Neck and electronics tray of a robot arm, behind and over its shoulder. Datum: shoulder axis, table z = 0, y rearward; mm.

- Pedestal face z 198: M6 at (±68, 165), (±30, 175); 5 mm dowels (±74, 118). Deck plate ends at y 95.6.
- Arm, 100 wide with a 124 barrel, swings ±130° at z 213 to 269.
- Rubber stop on the neck, y 98: M5 at x 0, z 229, 253; 2.5 kN.
- Four 22 x 44 power modules, undersides z 287, need cooling; M3 at x 29.15, −30.85, y −22.7, 16.7, 43.3, 82.7.
- Drive boards, same level: M3 at x ±5.5, ±54.5, y −64, 100.
- M4, control board: (±66, 5), (±66, 125); earth bar: (68, 39), (68, 93); roof posts: (±67, −42), (±67, −16).
- Rear panel: 136 wide, z 281 to 369, y 192.5; M4 at x ±62.5, z 286.5, 325, 363.5.
- Cover: M4 at (±50, z 385), y 190.6.
- Cables rise inside. 1,000 yearly.

The part is structure, cable duct and heat sink at once, so I cast it in A356, in sand round one core. The power modules lie on pads milled at z 287, and their heat spreads into a floor 7 mm thick or more.

The neck is a wedge in plan: a narrow flat front at y 98, with flanks that fall back at about 45°, so the arm clears it at 130°. The tray's underside stays at least 3 mm above the arm.

Inside, the walls are 6.5 mm. The sole is 11 mm thick, with a cable opening between its screws, whose heads are reached from within the neck. One dowel sits in a reamed hole and one in a slot. The rear window has a thickened frame for the panel's threads, and two lugs rise above it for the cover. The neck's foot is milled where it faces the deck plate.

The model, in build123d:

```python
"""Upper support."""

import math
from dataclasses import dataclass
from functools import cache
from build123d import *

def mirrored(points):
    """The points and their images across x = 0."""
    return [(side * x, y) for x, y in points for side in (1, -1)]


def shifted(points, x, y):
    return [(u + x, v + y) for u, v in points]


BASE_TOP = 198
DECK_TOP = 211
TRAY_LOW, TRAY_FLOOR, ROOF_TOP = 274, 281, 460
CAST_DRAFT, CAST_FILLET = math.tan(math.radians(1.1)), 3
HALF_W = 86
TRUNK = [(6, 65, 181), (30, 66.4, 181), (54, 68.3, 181), (78, 71, 181), (102, 74.2, 181), (126, 77.8, 181), (138, 79.7, 181), (150, 81.6, 181.6),
         (162, 83.6, 185.6), (174, 85.3, 192), (186, HALF_W, 195.7), (BASE_TOP, HALF_W, 196)]  # height, half width, rear face
NECK_REAR, REAR_CORNER = TRUNK[-1][2], 10
PANEL_LAP = 11
DECK_REAR = 96
NECK_FLAT, NECK_FRONT, NECK_SIDE, NECK_BLEND = 26, 98, 157, 5
HOUSING_FRONT, HOUSING_CORNER, HOUSING_WAIST = -86, (83, -68), 60
HOUSING_LEAN = math.tan(math.radians(0.6))  # the cover's draft
SEAM = [(-64, 300), (-33, 300.5), (-2, 304.5), (28, 317), (58, 334), (90, 351), (122, 366), (152, 375), (205, 376)]
SEAM_GAP, TRAY_WALL, COVER_WALL = 0.8, 6.5, 3
UPPER_PANEL, UPPER_PANEL_Y = (68, 281, 369), 192.5  # half width, from, to
NECK_SOLE, EAR_X, EAR_Z, EAR_Y = 209, 50, 385, 190.6
PITCH = {3: 0.5, 4: 0.7, 5: 0.8, 6: 1.0}
CLEAR = {3: 3.4, 4: 4.5, 5: 5.5, 6: 6.6, 8: 9}
DOWEL_D, DOWEL_DEEP, DOWEL_TRAVEL = 5, 6, 1  # of two dowels, one stands in a reamed hole and the other in a slot that points at it
BUFFER_SCREWS = [(0, 229), (0, 253)]
PAD_TOP = 287
PAD_HALF = 8
PAD_LONG = 47
BOSS_D = 8
DRIVE_AT = mirrored([(30, 21)])
DRIVE_HOLES = mirrored([(24.5, -85), (24.5, 79)])
MODULE_Y = (-24, 42)
MODULE_SCREWS = [(-0.85, 19.7), (-0.85, -19.7)]
CONTROL_AT = (0, 65)
CONTROL_HOLES = mirrored([(66, -60), (66, 60)])
ROOF_POSTS = mirrored([(67, -42), (67, -16)])
TRAY_BAR = (68, 66)
BAR_SPAN = 54


@dataclass(frozen=True)
class Holes:
    """Like holes in a face that looks along `up` and lies at `face`; places are the other two coordinates, in their order."""
    at: list
    up: str
    face: float
    d: float
    depth: float
    tap: bool = False
    ream: bool = False
    through: bool = False
    sink: tuple = (0, 0)  # a counterbore's diameter and depth

    @property
    def drill(self):
        return self.d - PITCH[self.d] if self.tap else self.d

    @property
    def drilled(self):
        return self.depth + (3 * PITCH[self.d] if self.tap and not self.through else 1 if self.ream and not self.through else 0)

    def places(self, sunk=0.0):
        """Each hole's mouth, `sunk` below the face, with z pointing out of it."""
        way = 1 if self.up[0] == "+" else -1
        level = self.face - way * sunk
        if self.up[1] == "Z":
            return [Pos(u, v, level) * Rot(X=90 - 90 * way) for u, v in self.at]
        if self.up[1] == "X":
            return [Pos(level, u, v) * Rot(Y=90 * way) for u, v in self.at]
        return [Pos(u, level, v) * Rot(X=-90 * way) for u, v in self.at]

    def seats(self):
        return self.places(self.sink[1])


def tapped(at, up, face, m, depth, through=False):
    return Holes(at, up, face, m, depth, tap=True, through=through)


def passing(at, up, face, m, depth, sunk=0):
    return Holes(at, up, face, CLEAR[m], depth, through=True, sink=({3: 6, 4: 7.5, 5: 9.5, 6: 11}[m], sunk) if sunk else (0, 0))


def reamed(at, up, face, d, depth, through=False):
    return Holes(at, up, face, d, depth, ream=True, through=through)


NECK_SCREWS = passing(mirrored([(68, 165), (30, 175)]), "-Z", BASE_TOP, 6, NECK_SOLE - BASE_TOP)
NECK_DOWELS = mirrored([(74, 118)])
BAR_SCREWS = mirrored([(BAR_SPAN / 2, 0)])
MODULES = [(x, y + v) for x, y in DRIVE_AT for v in MODULE_Y]


def panel_screws(size):
    half, low, high = size
    return mirrored([(half - PANEL_LAP / 2, z) for z in (low + PANEL_LAP / 2, (low + high) / 2, high - PANEL_LAP / 2)])


SUPPORT_HOLES = dict(
    screws=NECK_SCREWS,
    dowel=reamed(NECK_DOWELS[:1], "-Z", BASE_TOP, DOWEL_D, DOWEL_DEEP),
    boards=tapped([p for at in DRIVE_AT for p in shifted(DRIVE_HOLES, *at)], "+Z", PAD_TOP, 3, 8),
    modules=tapped([p for at in MODULES for p in shifted(MODULE_SCREWS, *at)], "+Z", PAD_TOP, 3, 8),
    posts=tapped(shifted(CONTROL_HOLES, *CONTROL_AT) + shifted([(y, x) for x, y in BAR_SCREWS], *TRAY_BAR), "+Z", TRAY_FLOOR, 4, 8.5, through=True),
    buffer=tapped(BUFFER_SCREWS, "-Y", NECK_FRONT, 5, TRAY_WALL, through=True),
    roof=passing(ROOF_POSTS, "-Z", TRAY_LOW + 1, 4, TRAY_FLOOR - TRAY_LOW - 1),
    panel=tapped(panel_screws(UPPER_PANEL), "+Y", UPPER_PANEL_Y, 4, 10, through=True),
    ears=tapped(mirrored([(EAR_X, EAR_Z)]), "+Y", EAR_Y, 4, EAR_Y - UPPER_PANEL_Y + 10, through=True),
)


def figure(*parts):
    """A face through corners (x, y), or (x, y, radius) if rounded; a list of three points is an arc, a longer one a spline."""
    edges, runs = [], [[Vector(*p[:2]) for p in (part if isinstance(part, list) else [part])] for part in parts]
    for run, following in zip(runs, runs[1:] + runs[:1]):
        if len(run) > 1:
            edges.append(Edge.make_three_point_arc(*run) if len(run) == 3 else Edge.make_spline(run))
        if (run[-1] - following[0]).length > 1e-6:
            edges.append(Edge.make_line(run[-1], following[0]))
    face = Face(Wire(edges))
    for x, y, radius in (p for p in parts if isinstance(p, tuple) and len(p) == 3):
        face = face.fillet_2d(radius, [face.vertices().sort_by_distance((x, y, 0))[0]])
    return face if face.normal_at().Z > 0 else -face


def panel(half, y0, y1, radius=0):
    """A rectangle centred on x = 0."""
    return figure(*[(x, y, radius) if radius else (x, y) for x, y in ((-half, y0), (half, y0), (half, y1), (-half, y1))])


def disc(d, x=0, y=0):
    return Face(Wire.make_circle(d / 2, Plane((x, y, 0))))


def slab(face, z0, z1, mode=Mode.ADD):
    """Extrudes a face of the plan from z0 to z1."""
    return extrude(Pos(Z=z0) * face, z1 - z0, dir=(0, 0, 1), mode=mode)


def across(face, half=100):
    """A side view (y, z) drawn out along x."""
    return Solid.extrude(Plane.YZ.offset(-half) * face, (2 * half, 0, 0))


def edges_at(part, test):
    return [e for e in part.edges() if all(test(e.position_at(t)) for t in (0, 0.5, 1))]


def level_edges(part, *levels):
    return [e for z in levels for e in edges_at(part, lambda p: abs(p.Z - z) < 0.01)]


def symmetric(*right):
    """A face from the corners of its right half."""
    return figure(*right, *[(-p[0], *p[1:]) for p in right[::-1] if p[0]])


def section(*corners):
    """A half section of a turned piece from (diameter, z) corners; a third number chamfers that corner."""
    points, out = [Vector(p[0] / 2, p[1]) for p in corners], []
    for k, (p, corner) in enumerate(zip(points, corners)):
        ends = (points[k - 1], points[(k + 1) % len(points)]) if len(corner) > 2 else ()
        out += [p + (q - p).normalized() * corner[2] for q in ends] or [p]
    return figure(*[(p.X, p.Y) for p in out])


def slot(x, y, d, travel):
    """A slot along y."""
    r, t = d / 2, travel / 2
    return figure([(x + r, y + t), (x, y + t + r), (x - r, y + t)], [(x - r, y - t), (x, y - t - r), (x + r, y - t)])


def dowel_slot(pair, d=DOWEL_D):
    """The slot for the second dowel of a pair that lies along x."""
    return Pos(*pair[1]) * Rot(Z=90) * slot(0, 0, d, DOWEL_TRAVEL)


def drill(*groups):
    """Cuts holes; a blind one ends in the drill's point."""
    for h in groups:
        (head, sunk), end = h.sink, -h.drilled - h.through
        corners = [(0, 0), (head, 0), (head, -sunk), (h.d, -sunk)] if sunk else [(0, 0), (h.d, 0)]
        if sunk >= h.depth:
            corners = [*corners[:3], (0, -sunk)]
        elif h.through:
            corners += [(h.d, end), (0, end)]
        else:
            corners += [(h.d, -h.depth), (h.drill, -h.depth)] * h.tap + [(h.drill, end), (0, end - h.drill * 0.3)]
        tool = Solid.revolve(Plane.XZ * section(*corners), 360, Axis.Z)
        add([place * tool for place in h.places()], mode=Mode.SUBTRACT)


def pierce(faces, z0, z1):
    add([Solid.extrude(Pos(Z=z0) * face, (0, 0, z1 - z0)) for face in faces], mode=Mode.SUBTRACT)


def rear_pocket(size, y0, y1, inset=0.0, mode=Mode.SUBTRACT):
    """A panel's outline, less inset, between two depths of a rear wall."""
    half, low, high = size
    return extrude(Plane.XZ.offset(-y0) * panel(half - inset, low + inset, high - inset, 6), y1 - y0, dir=(0, 1, 0), mode=mode)


def rear_corners(inset):
    sink, r = HALF_W * CAST_DRAFT, REAR_CORNER - min(inset, 7)
    return (HALF_W - inset, NECK_REAR - sink - inset, r), (0, NECK_REAR - inset), (inset - HALF_W, NECK_REAR - sink - inset, r)


def housing_plan(inset=0.0):
    (x, y), side = HOUSING_CORNER, HALF_W - inset
    x, y = x - inset, y + inset * 1.1
    face = figure([(-x, y), (0, HOUSING_FRONT + inset), (x, y)], (side, HOUSING_WAIST, 1500), *rear_corners(inset), (-side, HOUSING_WAIST, 1500))
    return face.fillet_2d(max(6 - inset, 1.5), face.vertices().sort_by(Axis.Y)[:2])


def throat_plan(wall=0.0):
    front, out = NECK_FRONT + wall, HALF_W + 10
    return symmetric((out, -100), (out, NECK_SIDE + 10 + wall * 1.4), (NECK_FLAT - wall * 0.4, front + NECK_FLAT * CAST_DRAFT, 20), (0, front))


@cache
def throat(wall=0.0):
    """The gap of the C. The neck behind it is a wedge, which the inner arm clears at the ends of its swing."""
    sink = 0 if wall else HALF_W * CAST_DRAFT
    low, high = (150, TRAY_FLOOR) if wall else (DECK_TOP - 0.6, TRAY_LOW)
    with BuildPart() as gap:
        slab(throat_plan(wall), 140, 300)
        view = symmetric((0, low + sink), (2 * HALF_W, low - sink), (2 * HALF_W, high + sink), (0, high - sink))
        extrude(Plane.XZ * view, 200, both=True, mode=Mode.INTERSECT)
        if not wall:
            fillet(edges_at(gap.part, lambda p: p.Z < DECK_TOP + 5 and p.Y > NECK_FRONT - 1), NECK_BLEND)
    return gap.part


def pedestal(wall=0.0, z0=BASE_TOP, z1=ROOF_TOP + 5):
    """Neck and housing in one outline, upright below the tray and leaning in above it."""
    return Solid.make_loft([Pos(Z=z) * housing_plan(wall + HOUSING_LEAN * max(z - TRAY_LOW, 0)).outer_wire() for z in (z0, TRAY_LOW, z1)], ruled=True)


def under_seam(drop=0.0):
    seam = [(y + drop, z - drop) for y, z in SEAM]
    return across(figure(seam, (seam[-1][0], 150), (seam[0][0] - 9, 150)))


@cache
def support_room(stock=0.0):
    """What the core leaves open: neck and tray, the cable way through the sole, and the rear window in its thickened frame; stock is what the tray's pads get for facing."""
    with BuildPart() as room:
        add(pedestal(TRAY_WALL, NECK_SOLE))
        slab(panel(HOUSING_CORNER[0] - TRAY_WALL - 1, -100, -40), TRAY_FLOOR, 400)
        add(throat(TRAY_WALL), mode=Mode.SUBTRACT)
        fillet(level_edges(room.part, NECK_SOLE), CAST_FILLET)
        rear_pocket(UPPER_PANEL, UPPER_PANEL_Y - 10, 210, -1)
        slab(symmetric((24, 112, 8), (52, 140, 8), (52, 164, 8)), BASE_TOP - 25, NECK_SOLE + 1)
        rear_pocket(UPPER_PANEL, 170, 225, PANEL_LAP, Mode.ADD)
        pierce([Pos(*at) * panel(PAD_HALF, -PAD_LONG / 2, PAD_LONG / 2, 3) for at in MODULES] + round_holes(SUPPORT_HOLES["boards"].at, BOSS_D), TRAY_FLOOR - 1, PAD_TOP + stock)
    return room.part


def ears():
    """Two lugs that rise inside the cover's rear wall."""
    lug = figure((-8, UPPER_PANEL[2] - 2), (8, UPPER_PANEL[2] - 2), [(8, EAR_Z), (0, EAR_Z + 8), (-8, EAR_Z)])
    return [Solid.extrude(Pos(side * EAR_X, UPPER_PANEL_Y - 10) * (Plane.XZ * lug), (0, EAR_Y - UPPER_PANEL_Y + 10, 0)) for side in (1, -1)]


@cache
def support_skin(stock=0.0):
    """Stock is what the neck's foot gets, with draft, where it faces the deck plate."""
    front, out = DECK_REAR - stock, HALF_W + 10
    with BuildPart() as body:
        add(pedestal())
        add(under_seam(SEAM_GAP), mode=Mode.INTERSECT)
        with BuildPart(mode=Mode.ADD):
            slab(housing_plan(COVER_WALL + 1.2), TRAY_LOW - 3, TRAY_FLOOR)
            slab(panel(100, -100, -50), TRAY_LOW - 3, TRAY_FLOOR, Mode.INTERSECT)
        slab(panel(60, -70, -50), TRAY_FLOOR - 1, PAD_TOP + 5)  # for the drive boards' front bosses
        add(throat(), mode=Mode.SUBTRACT)
        slab(symmetric((out, -out), (out, front + out * CAST_DRAFT), (0, front)) if stock else panel(out, -out, front), BASE_TOP - 1, DECK_TOP + 10, Mode.SUBTRACT)
    return body.part


def round_holes(points, d):
    return [disc(d, *at) for at in points]


with BuildPart() as support:
    add(support_skin())
    add(support_room(), mode=Mode.SUBTRACT)
    add(ears())
    rear_pocket(UPPER_PANEL, UPPER_PANEL_Y, 210, -0.5)
    pierce([disc(9, *at) for at in ROOF_POSTS], TRAY_LOW - 5, TRAY_LOW + 1)
    drill(*SUPPORT_HOLES.values())
    slab(dowel_slot(NECK_DOWELS), BASE_TOP, BASE_TOP + DOWEL_DEEP, Mode.SUBTRACT)

result = support.part
```
